One wrist axis of a welding robot is driven by a toothed belt from a small servo motor. This is the pulley on the motor.

- Ratio: the driven pulley has 30 teeth and must turn 1.5 times slower.
- Belt: S4.5M form, 4.5 mm pitch, 6 mm wide, its middle 18 mm from the motor's face.
- Shaft: 8 mm, from a shoulder of 11 mm diameter at 4 mm to its end at 21.2 mm. Its 2 mm key stands 0.8 mm proud, from 6 to 18 mm.
- An end disc, 32 mm across and held by an M3 screw in the shaft, guides the belt's outer edge and clamps the pulley.
- The arm rolls, so the shaft may stand upright and the belt may drift toward the motor.
- 0.52 N m peak, 5,130 rpm; dry, behind a cover.
- 1,500 a year.

Twenty teeth give the 1.5:1 ratio. At that size the peak belt pull is 0.52 / 0.0143 = 36 N, so aluminium is ample and keeps the fast-turning inertia low. The pulley is turned from 6061-T6, its grooves are milled and it is anodised against belt wear.

The toothed face is 7 mm wide for the 6 mm belt and centred 18 mm from the motor. A 31.9 mm flange behind it, 1.2 mm thick, catches the belt when the shaft stands upright. The outer side stays open for the end disc.

A 16 mm hub reaches back to the shaft's shoulder. The pulley ends at 21.5 mm, 0.3 mm beyond the shaft, so the disc clamps the pulley and not the shaft end.

The broached keyway runs right through. At peak torque the key presses with about 130 N on 8 mm², or 16 MPa.

The part in CadQuery (millimetres):

```python
"""J5 motor pulley."""

import math
import cadquery as cq

BELT_PITCH = 4.5
BELT_WIDTH = 6
BELT_OUT = 18
TEETH = 20
TOOTH_WIDE = 2.93
CORD = 0.38
GROOVE_FLANK, GROOVE_ROOT, GROOVE_LIP = 2.95, 0.8, 0.5  # radii
LEAD_IN = 0.3
SMALL_SLOT = (2, 5)
PULLEY_FACE = BELT_WIDTH + 1
PULLEY_END = BELT_OUT + PULLEY_FACE / 2


def polar(r, angle):
    return cq.Vector(r * math.cos(angle), r * math.sin(angle))


def pitch_radius(teeth):
    return teeth * BELT_PITCH / (2 * math.pi)


def rim(teeth):
    return 2 * (pitch_radius(teeth) - CORD)


def toward(centre, point, r):
    return centre + (point - centre).normalized() * r


def middle(centre, a, b):
    """The middle of the arc from a to b."""
    return toward(centre, (a + b) * 0.5, (a - centre).Length)


def flip(p):
    return cq.Vector(p.x, -p.y)


def groove(teeth, low):
    """It has two flanks, a round root, and a round lip on either side."""
    pitch, r = pitch_radius(teeth), rim(teeth) / 2
    wide, out = 0.45 * BELT_PITCH, pitch + 1 + GROOVE_FLANK
    axis = cq.Vector(0, 0)
    flank = cq.Vector(pitch, -TOOTH_WIDE / 2)
    root = cq.Vector(pitch - math.sqrt((GROOVE_FLANK - GROOVE_ROOT) ** 2 - flank.y**2), 0)

    # the lip touches the rim from inside and the flank from outside
    a, b, d = r - GROOVE_LIP, GROOVE_FLANK + GROOVE_LIP, flank.Length
    angle = math.atan2(flank.y, flank.x) + math.acos((a**2 + d**2 - b**2) / (2 * a * d))
    lip = polar(a, angle)

    corner = cq.Vector(math.sqrt(r**2 - wide**2), wide)
    lip_start = polar(r, angle)
    lip_end = toward(flank, lip, GROOVE_FLANK)
    flank_end = toward(flank, root, GROOVE_FLANK)
    on_rim = middle(axis, corner, lip_start)
    on_lip = middle(lip, lip_start, lip_end)
    on_flank = middle(flank, lip_end, flank_end)

    return (
        cq.Workplane("XY", origin=(0, 0, low))
        .moveTo(out, -wide)
        .lineTo(out, wide)
        .lineTo(corner.x, corner.y)
        .threePointArc(on_rim, lip_start)
        .threePointArc(on_lip, lip_end)
        .threePointArc(on_flank, flank_end)
        .threePointArc((root.x - GROOVE_ROOT, 0), flip(flank_end))
        .threePointArc(flip(on_flank), flip(lip_end))
        .threePointArc(flip(on_lip), flip(lip_start))
        .threePointArc(flip(on_rim), flip(corner))
        .close()
        .extrude(PULLEY_FACE)
    )


def small_pulley(teeth):
    start, low, end = 4, PULLEY_END - PULLEY_FACE, PULLEY_END
    bore, hub, r, c = 4, 8, rim(teeth) / 2, LEAD_IN
    flange = r + 2

    # half section, with a lead-in on each outer corner
    pulley = (
        cq.Workplane("XZ")
        .polyline([
            (bore + c, start), (hub - c, start), (hub, start + c),
            (hub, low - 1.2),
            (flange - c, low - 1.2), (flange, low - 1.2 + c),
            (flange, low - c), (flange - c, low),
            (r, low),
            (r, end - c), (r - c, end),
            (bore + c, end), (bore, end - c),
            (bore, start + c),
        ])
        .close()
        .revolve(360, (0, 0), (0, 1))
    )

    width, out = SMALL_SLOT
    slot = cq.Workplane("XY").box(out, width, end - start).translate((out / 2, 0, (start + end) / 2))
    pulley = pulley.cut(slot)

    gap = groove(teeth, low)
    for k in range(teeth):
        pulley = pulley.cut(gap.rotate((0, 0, 0), (0, 0, 1), k * 360 / teeth))
    return pulley


result = small_pulley(TEETH)
```
